Operators must be able to read valves and regulators in a hydrogen cabinet without opening it. Each of the cabinet's steel doors has two openings, 384 wide and 364 high with corner radii of 22 mm, and a pane is to close each one from behind, bedded on glazing tape against the flat inner face. At least 20 mm of flat sheet is free round every opening, and 12 mm of depth behind it. The pane sees room temperature, wiping with cleaning alcohol, and knocks from tools and elbows; it must not break into splinters. The furnace maker needs 600 a year.

Knocks and the ban on splinters decide the material: polycarbonate, 5 mm thick, which fits well inside the 12 mm of depth. Glass would need laminating to behave as safely, and would be heavier on the door.

The pane is 412 x 392 mm, so it laps the opening by 14 mm on every side. That gives the tape a continuous band and leaves 6 mm of the free sheet for placing it by hand. The corners are rounded to 10 mm, so that no sharp point lifts the tape or catches a glove.

There are no holes, because screws would start cracks and add leaks. The outline is routed from flat sheet, one pass round each pane.

The model, in CadQuery:

```python
"""Door window."""

import cadquery as cq

PANE = 5  # polycarbonate windows
PANE_LAP = 14
GAS_LIGHT = (384, 364)

result = (
    cq.Workplane("XY")
    .rect(GAS_LIGHT[0] + 2 * PANE_LAP, GAS_LIGHT[1] + 2 * PANE_LAP)
    .extrude(PANE)
    .edges("|Z")
    .fillet(10)
)
```
